A robot looks for floor edges with a small infrared sensor hung under its front. This piece holds the sensor to the floor plate above.

- Datum: the point straight above the lens, level with the plate's underside. The plate's front edge lies 2 mm behind it. "Ahead" is the driving direction.
- Lens 75 mm below the plate, looking ahead and down by 11°.
- Sensor: 32 × 12 × 20 mm deep, 20 g, with two M3 cross holes 25.4 apart, 4 mm behind its front face. The 32 mm side stands upright but for the tilt.
- Plate: two M4 threads, 12 and 36 mm behind the datum, both 22 mm to the right.
- Room: a brush holder 45 mm behind, a camera 15 mm ahead.
- The aim must survive vibration, dust and a fitter's hand.
- 150 a year.

Sensor and plate give two faces at right angles, so an L folded once from 3 mm S235 does the job. The tilt isn't bent in: the two sensor holes are simply set at 11° in the flat leg, where the laser and the tap place them better than a second bend would.

The leg's face lies 6 mm beside the lens, half the sensor's width, and hangs 91 mm down to cover the sensor's lower end. The foot runs 28 mm to the right, under the plate's threads, with 4.5 mm holes that leave a little play for setting.

The strip is 54 mm wide, from 10 mm ahead of the lens to 44 mm behind it. That takes both foot screws and makes the leg stiff against twisting the beam. The 3 mm steel holds the M3 threads without nuts. It's powder coated with those threads plugged.

The part in CadQuery (millimetres):

```python
"""Long drop bracket. The origin is the datum; x runs ahead, y to the right and z down from the plate."""

import math

import cadquery as cq

SIDES = (-1, 1)  # lower, upper sensor hole
CLEAR = {3: 3.4, 4: 4.5, 5: 5.5, 6: 6.6, 8: 9}  # ISO 273 clearance holes
SHEET = 3
DROP_FAR = (75, 11, 16)
DROP_BODY, DROP_HOLES = (32, 12, 20), [(s * 12.7, -4) for s in SIDES]  # the trade's miniature sensor housing, M3 at 25.4
DROP_BRACKET = (54, 28, -17)
DROP_SCREWS = [(-12, 22), (-36, 22)]


def drop_look(height, dip):
    angle = math.radians(dip)
    return cq.Plane(origin=(0, 0, height), xDir=(math.sin(angle), 0, -math.cos(angle)), normal=(0, -1, 0))


def drop_holes(d, height, dip):
    return (
        cq.Workplane(drop_look(height, dip))
        .pushPoints(DROP_HOLES)
        .circle(d / 2)
        .extrude(DROP_BODY[1], both=True)
    )


def make_drop_bracket(height, dip, past):
    (width, foot, middle), side = DROP_BRACKET, DROP_BODY[1] / 2
    bracket = (
        cq.Workplane("YZ", origin=(middle, 0, 0))
        .moveTo(side, height + past)
        .lineTo(side, 2 * SHEET)
        .tangentArcPoint((side + 2 * SHEET, 0), relative=False)
        .lineTo(side + foot, 0)
        .lineTo(side + foot, SHEET)
        .lineTo(side + 2 * SHEET, SHEET)
        .tangentArcPoint((side + SHEET, 2 * SHEET), relative=False)
        .lineTo(side + SHEET, height + past)
        .close()
        .extrude(width / 2, both=True)
    )
    screws = cq.Workplane("XY").pushPoints(DROP_SCREWS).circle(CLEAR[4] / 2).extrude(SHEET)
    return bracket.cut(screws).cut(drop_holes(3, height, dip))


result = make_drop_bracket(*DROP_FAR)
```
